Under the arm plate of a 1,500-a-year micro quadcopter hangs a soft battery pack, 58 x 17 x 18 mm and 30 g. This part beds it. No money is left for another mould.

From the craft's centre at the plate's underside, y to the tail:
- two M2 screws from below at (0, -25) and (0, 23.5), with heads 3.6 mm across and 0.6 mm high;
- controller screw heads, 3.6 mm across, stand 1.3 mm below the plate at (0, ±18.03);
- no screw head may touch the pack;
- an 8 mm strap runs round pack and plate at y = 0, 19.4 mm wide inside, and carries the pack's weight;
- in a crash the pack pushes forward at twenty times gravity, about 6 N;
- without a pack, the craft must stand level on this part, with all screw heads off the ground.

With no mould to pay for, I print it in PA12 powder, which needs no supports for the lips and sunk holes.

The bed is 1.8 mm thick, so the 1.3 mm controller heads vanish in 4.2 mm holes. The part's own screws sit in counterbores with 1 mm of bed left under their heads. Since the strap hangs the pack from the plate, the bed is only pressed, and a large window opens its middle.

Lips 17 mm apart guide the pack's sides. At the front a stop 13 mm wide, 1.8 mm thick and 3 mm deep takes the crash. Even with 6 N at its very edge, the root sees 6 x 3 / (13 x 1.8² / 6) = 2.6 MPa.

The two rear lips are as deep as the stop. Together they are the craft's feet and hold the plate 4.8 mm off the ground. The front lips are only 1.5 mm deep.

CAD program (CadQuery, mm):

```python
"""Battery holder. A bed for the pack, with every screw head sunk below it. The strap goes round the arm plate, so the bed is only pressed."""

import math
import cadquery as cq

DECK = 4.8
SIDES = (-1, 1)
M2_CLEAR = 2.2
STACK_PITCH = 25.5  # 25.5 x 25.5 M2 stack pattern
STACK_R = STACK_PITCH / math.sqrt(2)
STACK = [(STACK_R, 0), (-STACK_R, 0), (0, STACK_R), (0, -STACK_R)]
HOLDER_SCREWS = [(0, -25.0), (0, 23.5)]
SADDLE_H, SADDLE_WEB, SADDLE_WINDOW, SADDLE_END_R, SADDLE_SINK_D = 1.8, 1.0, 14.5, 3.3, 4.2
PACK_W, LIP_T, LIP_L, LIP_H, RUNNER_W = 17.0, 1.0, 7.8, 1.5, 3.2
STOP_Y, STOP_W, STOP_T = -20.5, 13.0, 1.8

outer, inner = PACK_W / 2 + LIP_T, PACK_W / 2 + LIP_T - RUNNER_W
nose, end = HOLDER_SCREWS[0][1] - SADDLE_END_R, HOLDER_SCREWS[1][1] + SADDLE_END_R
bed = cq.Workplane("XY", origin=(0, 0, -SADDLE_H))

# Corners of one side: (x, y, radius)
half = [
    (SADDLE_END_R, nose, 2.5),
    (SADDLE_END_R, HOLDER_SCREWS[0][1], 1),
    (STOP_W / 2, STOP_Y - STOP_T, 0),
    (STOP_W / 2, -STACK_R, 2),
    (outer, -SADDLE_WINDOW, 1),
    (outer, end, 1),
]
corners = [(x, y) for x, y, _ in half] + [(-x, y) for x, y, _ in half[::-1]]
saddle = cq.Workplane("XY").polyline(corners).close().extrude(-SADDLE_H)
for x, y, radius in half:
    if radius:
        for s in SIDES:
            corner = cq.selectors.NearestToPointSelector((s * x, y, -SADDLE_H / 2))
            saddle = saddle.edges("|Z").edges(corner).fillet(radius)

window = (
    cq.Workplane("XY")
    .rect(2 * inner, 2 * SADDLE_WINDOW)
    .extrude(-SADDLE_H)
    .edges("|Z")
    .fillet(2)
)
sinks = cq.Workplane("XY").pushPoints(STACK[2:]).circle(SADDLE_SINK_D / 2).extrude(-SADDLE_H)
saddle = saddle.cut(window).cut(sinks)

# A stop takes the pack's blow in a crash, and with the rear lips it is the craft's feet
stop = bed.center(0, STOP_Y - STOP_T / 2).rect(STOP_W, STOP_T).extrude(SADDLE_H - DECK)
rear_lips = (
    bed.pushPoints([(s * (outer - LIP_T / 2), end - 1 - LIP_L / 2) for s in SIDES])
    .rect(LIP_T, LIP_L)
    .extrude(SADDLE_H - DECK)
)
# Front lips
front_lips = (
    bed.pushPoints([(s * (outer - LIP_T / 2), 1 + LIP_L / 2 - SADDLE_WINDOW) for s in SIDES])
    .rect(LIP_T, LIP_L)
    .extrude(-LIP_H)
)
saddle = saddle.union(stop).union(rear_lips).union(front_lips)

# The YX plane looks down, so its local coordinates are (y, x)
saddle = (
    saddle.copyWorkplane(cq.Workplane("YX", origin=(0, 0, -SADDLE_H)))
    .pushPoints([(y, x) for x, y in HOLDER_SCREWS])
    .cboreHole(M2_CLEAR + 0.2, SADDLE_SINK_D, SADDLE_H - SADDLE_WEB)
)

result = saddle
```
